Each year 1,000 dry screw vacuum pumps need a part that closes the discharge end, carries both overhung screws, whose flanks clear each other by 0.1 mm, and keeps gas from gear oil. From the point midway between the shafts on its rotor face (y across, z up), two bearing supports with 60 mm spigots enter from the gear side at y ±50, each pushed toward the rotors by 1.3 kN; an iron housing and gear case, 276 × 176 mm with round ends, sit on faces 34 mm apart. At mid-thickness, gas from under the mesh (z −34) leaves to a silencer at z −88, and nitrogen entering at y −3, z 88 must reach both spigots; cooling water at 5 bar comes from the gear case at y −71, z −77 and goes to the housing at y 22, z −80, against screws at 170 °C.

The plate must hold two shafts true, and pass gas, nitrogen and water without letting them meet. It is sand-cast in grey iron, which grows at the same rate as the housing and gear case, with 1.5° of draft either way from mid-thickness. It is stress relieved before machining.

Both 60 mm bores and the dowel holes are cut in one set-up, because an error in the 100 mm between shafts shifts the screws' flanks, which clear each other by only 0.1 mm.

The gas port is 30 mm wide and 24 mm deep. It turns down into a 24 mm bore, which leaves 5 mm of iron to the gear side. Two 4 mm drillings at mid-thickness, one down and one across, feed nitrogen to both spigot bores.

Five plugged drillings of 5 to 6 mm, centred 8.5 mm behind the rotor face, lead the water round both bores close to where the heat enters. Sand cores so long and thin would be hard to support and to clean out.

The model, in build123d:

```python
"""Head plate."""

from math import cos, radians, sin, tan
from build123d import *

CENTRES = 100
HALF = CENTRES / 2
HEAD_T = 34
BODY_R = 88
SEAL_R = 70
BOLT_R = 79
DRAFT = 1.5
PORT_D, PORT_Z, PORT_DEPTH, DISCHARGE_D = 30, -34, 24, 24  # the port opens late, which adds to the screws' own compression
PURGE_Y, PURGE_BORE, WAY_PLUG = -3, 4, (8, 10)  # the fine thread of the plugs in the head plate's drillings, and its depth


def rim(side, angle, radius=BOLT_R):
    """y and z, from the pump's middle, of a place round the near (-1) or far (1) shaft."""
    return side * (HALF + radius * cos(radians(angle))), radius * sin(radians(angle))


def circle_of(radius, angles):
    return [(radius * cos(radians(a)), radius * sin(radians(a))) for a in angles]


BODY_BOLTS = [rim(s, a) for s in (-1, 1) for a in (-90, -30, 30, 90)]
HEAD_SCREWS = [rim(s, a) for s in (-1, 1) for a in (-60, 60)]
HEAD_SCREW_SINK, HEAD_SCREW_SINK_D = 12, 11
DOWELS = [rim(s, 15) for s in (-1, 1)]
DOWEL_D = 8
GUIDES = [rim(s, -s * 75) for s in (-1, 1)]
GUIDE_SEAT = (10, 6)
JACKS, JACK_THREAD = [rim(s, -15) for s in (-1, 1)], (8, 16)  # screws in these push the housing off the dowels again
SHAFT_AXES = [(-HALF, 0), (HALF, 0)]
GALLERY_ANGLE, GALLERY_R, GALLERY_D, GALLERY_RECESS = -75, 80, 6, (12, 1.5)  # the recess takes an O-ring
GALLERY, JACKET_FEED = rim(-1, GALLERY_ANGLE, GALLERY_R), (22, -GALLERY_R)  # where the water enters and leaves the head plate
COOLING_X, COOLING_SEAT, COOLING_SPOT = 8.5, 6, (10, 8)  # its drillings; a plug's seat lies so far beyond the gallery's circle
SPIGOT_D = 60
SUPPORT_THREAD_L = 14
SUPPORT_SCREWS = circle_of(38, range(45, 360, 90))
SADDLE_Y = 36
BLOCK_SCREWS = [(6, -13), (-6, 13)]
BLOCK_THREAD = (4, 9)
GROOVE_W, GROOVE_DEPTH = 4, 2.3  # for a cord of 3, ISO 3601-2
LEAD_IN = 1.5  # depth of the 30 degree chamfers that O-rings pass
LEAD_IN_D = 2 * LEAD_IN * tan(radians(30))
PITCH = {3: 0.5, 4: 0.7, 5: 0.8, 6: 1, 8: 1.25, 10: 1.5, 12: 1.75}
CLEAR = {3: 3.4, 4: 4.5, 5: 5.5, 6: 6.6, 8: 9, 10: 11}
PX = (1, 0, 0)
NX = (-1, 0, 0)
PY = (0, 1, 0)
PZ = (0, 0, 1)
NZ = (0, 0, -1)
ORIGIN = (0, 0, 0)
STAND = (Align.CENTER, Align.CENTER, Align.MIN)
CUT = Mode.SUBTRACT


def block(xs, ys, zs, mode=Mode.ADD):
    with Locations((min(xs), min(ys), min(zs))):
        Box(*(abs(b - a) for a, b in (xs, ys, zs)), align=Align.MIN, mode=mode)


def drill(places, along, d, depth, point=False, mode=CUT):
    with Locations(*[Plane(p, z_dir=along) for p in places]):
        Cylinder(d / 2, depth, align=STAND, mode=mode)
        if point:
            with Locations((0, 0, depth)):
                Cone(d / 2, 0, 0.3 * d, align=STAND, mode=mode)


def core_hole(d, depth):
    """Diameter and depth of the hole for a blind thread: it goes three pitches deeper."""
    return round(d - PITCH[d] + 0.01, 1), depth + 3 * PITCH[d]


def tap(places, along, d, depth):
    drill(places, along, *core_hole(d, depth), point=True)
    drill(places, along, d, depth)


def lead_in(places, along, d):
    with Locations(*[Plane(p, z_dir=along) for p in places]):
        Cone((d + LEAD_IN_D) / 2, d / 2, LEAD_IN, align=STAND, mode=CUT)


def at_x(x, places):
    return [(x, y, z) for y, z in places]


def oval(radius, x, length, taper=0, mode=Mode.ADD):
    """The pump's outline round both shafts, from x along the axis."""
    with BuildSketch(Plane((x, 0, 0), x_dir=PY, z_dir=PX if length > 0 else NX)) as section:
        SlotCenterToCenter(CENTRES, 2 * radius)
    extrude(section.sketch, abs(length), taper=taper, mode=mode)


def oval_groove(plane, length, width):
    """For an O-ring, sunk behind the plane."""
    with BuildSketch(plane) as section:
        SlotOverall(length + GROOVE_W, width + GROOVE_W)
        SlotOverall(length - GROOVE_W, width - GROOVE_W, mode=CUT)
    extrude(section.sketch, -GROOVE_DEPTH, mode=CUT)


BODY_SEAL = (CENTRES + 2 * SEAL_R, 2 * SEAL_R)
PURGE_MOUTH, CROSS_MOUTH = (HEAD_T / 2, PURGE_Y, BODY_R), (HEAD_T / 2, -HALF - BODY_R, 0)
CROSS_WAY, WAY_PLUG_CORE = (PURGE_BORE, BODY_R + CENTRES), (WAY_PLUG[0] - 1, WAY_PLUG[1] + 3)
BLOCK_THREADS = [(HEAD_T / 2 + x, PURGE_Y + y, BODY_R) for x, y in BLOCK_SCREWS]
SUPPORT_THREADS = [(HEAD_T, axis + y, z) for axis, _ in SHAFT_AXES for y, z in SUPPORT_SCREWS]
NECK_THREADS = [(HEAD_T / 2, s * SADDLE_Y, -BODY_R) for s in (-1, 1)], 6, 12


def cooling_way(d, side, angle, toward, meets=None):
    """Seat, direction, diameter and depth of a drilling that enters between two bolts. It ends at toward, or in the drilling that it meets."""
    entry, goal = (Vector(p) for p in at_x(COOLING_X, [rim(side, angle, GALLERY_R), toward]))
    along = (goal - entry).normalized()
    if meets:
        goal = Axis(entry, along).intersect(Axis(*meets[:2]))
    return entry - along * COOLING_SEAT, along, d, round((goal - entry).length + COOLING_SEAT, 1)


NEAR_WAY = cooling_way(5, -1, 45, GALLERY)
TOP_WAY = cooling_way(5.5, 1, 45, rim(-1, 30, GALLERY_R), NEAR_WAY)
MIDDLE_WAY = cooling_way(5, 1, 75, GALLERY)
FAR_WAY = cooling_way(6, 1, -45, rim(1, 75, GALLERY_R), TOP_WAY)
LOW_WAY = cooling_way(5.5, 1, 0, JACKET_FEED)
COOLING_WAYS = [NEAR_WAY, TOP_WAY, MIDDLE_WAY, FAR_WAY, LOW_WAY]
COOLING_IN, COOLING_OUT = HEAD_T - COOLING_X + GALLERY_D / 2, COOLING_X + GALLERY_D / 2  # depths from either face


def head_plate_casting(stock=0):
    with BuildPart(mode=Mode.PRIVATE) as body:
        for s in (-1, 1):
            oval(BODY_R, HEAD_T / 2, s * (HEAD_T / 2 + stock), DRAFT)
    return body.part


middle = HEAD_T / 2
with BuildPart() as part:
    add(head_plate_casting())
    for s in (-1, 1):  # milled seats of the silencer's neck and the purge valve
        block((0, HEAD_T), (-HALF - 3, HALF + 3), (s * BODY_R, s * BOLT_R))
    drill(at_x(0, SHAFT_AXES), PX, SPIGOT_D, HEAD_T)
    lead_in(at_x(HEAD_T, SHAFT_AXES), NX, SPIGOT_D)
    # Discharge: through the rotor face under the mesh, then down
    drill([(0, 0, PORT_Z)], PX, PORT_D, PORT_DEPTH)
    drill([(middle, 0, -BODY_R)], PZ, DISCHARGE_D, BODY_R + PORT_Z)
    tap(NECK_THREADS[0], PZ, *NECK_THREADS[1:])
    # Purge: down from the valve, and across to both supports' grooves
    drill([PURGE_MOUTH], NZ, PURGE_BORE, BODY_R, point=True)
    tap(BLOCK_THREADS, NZ, *BLOCK_THREAD)
    for d, depth in (CROSS_WAY, WAY_PLUG_CORE, WAY_PLUG):
        drill([CROSS_MOUTH], PY, d, depth)
    # Water: in from the gear case, round both supports, and out to the housing's jacket
    drill(at_x(HEAD_T, [GALLERY]), NX, GALLERY_D, COOLING_IN)
    for seat, along, *way in COOLING_WAYS:
        drill([seat], -along, *COOLING_SPOT)
        drill([seat], along, *WAY_PLUG)
        for d, depth in (WAY_PLUG_CORE, way):
            drill([seat], along, d, depth, point=True)
    for d, depth in ((GALLERY_D, COOLING_OUT), GALLERY_RECESS):
        drill(at_x(0, [JACKET_FEED]), PX, d, depth)
    # Joints
    oval_groove(Plane(ORIGIN, x_dir=PY, z_dir=NX), *BODY_SEAL)
    drill(at_x(0, BODY_BOLTS), PX, CLEAR[8], HEAD_T)
    drill(at_x(0, DOWELS), PX, DOWEL_D, HEAD_T)
    drill(at_x(0, GUIDES), PX, GUIDE_SEAT[0], HEAD_T)
    drill(at_x(0, JACKS), PX, CLEAR[8], HEAD_T - JACK_THREAD[1])
    drill(at_x(HEAD_T, JACKS), NX, *JACK_THREAD)
    drill(at_x(0, HEAD_SCREWS), PX, CLEAR[6], HEAD_T)
    drill(at_x(HEAD_T, HEAD_SCREWS), NX, HEAD_SCREW_SINK_D, HEAD_SCREW_SINK)
    tap(SUPPORT_THREADS, NX, 6, SUPPORT_THREAD_L)

result = part.part
```
